Five power devices stand in a row on a circuit board and need cooling. Datum: the plane of their backs (x = 0, devices on the +x side), the row's reference point (y), the board's top (z), in mm.

- Devices, with insulated backs: one 22 wide at y -22, losing 9 W; four 10.2 wide at y -5, 6, 17 and 28, losing 5 W each. M3 screws at z 18.2; tops at z 21.6.
- Air at 35 °C is drawn along y, about 5.6 l/s through the whole module. The metal should stay below 90 °C.
- A bulk capacitor's side is at x -21.5. Heat shortens its life, so stay at least 4 away.
- A lid is at z 33, a circuit card at x 13, other parts at y -36 and 40.
- A transformer's side is at x -17. Its foot, 2 high, starts at y 30, and its core at y 37.
- Two 2 mm solder pins hold it to the board at x -2.25, y ±22.
- Quantity: 60,000 a year.

With air blowing lengthwise, a constant section with fins along y suits both the flow and extrusion. I use aluminium 6063-T6, sawn to 67 long, which covers the devices' 66 mm row.

The spine is 4.5 thick, enough for the screws' thread and for the pins' holes in its lower edge. Nine fins, 1 thick, run back 12 and end 5 from the capacitor. The upper three also run 8 forward over the devices, using room that would otherwise be empty. The lowest of these clears the devices by 1.6.

Fin gaps are 2.2, except for one of 3.6 at z 18.2, where the tapped holes break out between two fins and not into one.

The load is 9 + 4 x 5 = 29 W. The fins alone give (9 x 12 + 3 x 8) x 2 x 67, about 0.018 m². I estimate about 80 °C, to be confirmed by test.

CAD program (CadQuery, mm):

```python
"""Heat sink. Extruded along y; the devices lie on its face at x = 0, bedded in thermal grease."""

import cadquery as cq

M3 = 3
SINK_X, SINK_Y, SINK_L, SPINE, FIN_L, HOOD_L, FIN_T, FIN_PITCH = 18, 91, 67, 4.5, 12, 8, 1, 3.2
DEVICE_Z, SCREW_GAP = 18.2, 3.6  # the devices' screws end between two fins
FIN_ZS = [DEVICE_Z + side * ((SCREW_GAP + FIN_T) / 2 + k * FIN_PITCH) for side, count in ((-1, 5), (1, 4)) for k in range(count)]
SINK_PIN_D, SINK_PIN_DEEP, SINK_PINS = 2, 5, [(SINK_X - SPINE / 2, SINK_Y + side * 22) for side in (-1, 1)]
PARTS = {  # reference: piece, x, y
    "D1": ("Bridge rectifier", SINK_X, 69), "Q1": ("Power MOSFET", SINK_X, 86), "D2": ("Boost diode", SINK_X, 97),
    "Q2": ("Power MOSFET", SINK_X, 108), "Q3": ("Power MOSFET", SINK_X, 119),
    "F1": ("Fuse", 2, 35.5), "L1": ("Filter choke", 21, 47.4), "L2": ("Boost choke", -18, 51), "C5": ("Bulk capacitor", -18.5, 93),
    "T1": ("Transformer", -16.5, 135), "L3": ("Output choke", 8, 154.5), "T2": ("Standby transformer", 25, 139.5), "J3": ("Card header", 28.8, 105),
}
DEVICE_TABS = {"Bridge rectifier": 3.5, "Power MOSFET": 2.7, "Boost diode": 2.7}  # thickness under the screw
DEVICES = [(y, DEVICE_TABS[piece]) for piece, x, y in PARTS.values() if piece in DEVICE_TABS]

# the spine, and the fins, of which three run on over the devices
sink = cq.Workplane("XY", origin=(-SPINE, 0, 0)).box(SPINE, SINK_L, FIN_ZS[-1] + FIN_T / 2, centered=(False, True, False))
for z in FIN_ZS:
    length = SPINE + FIN_L + (HOOD_L if z in FIN_ZS[-3:] else 0)
    fin = cq.Workplane("XY", origin=(-SPINE - FIN_L, 0, z)).box(length, SINK_L, FIN_T, centered=(False, True, True))
    sink = sink.union(fin)

screw_holes = (
    cq.Workplane("YZ")
    .pushPoints([(y - SINK_Y, DEVICE_Z) for y, _ in DEVICES])
    .circle(M3 / 2)
    .extrude(-SPINE)
)
pin_holes = (
    cq.Workplane("XY")
    .pushPoints([(x - SINK_X, y - SINK_Y) for x, y in SINK_PINS])
    .circle(SINK_PIN_D / 2)
    .extrude(SINK_PIN_DEEP + 1)
)

result = sink.cut(screw_holes).cut(pin_holes)
```
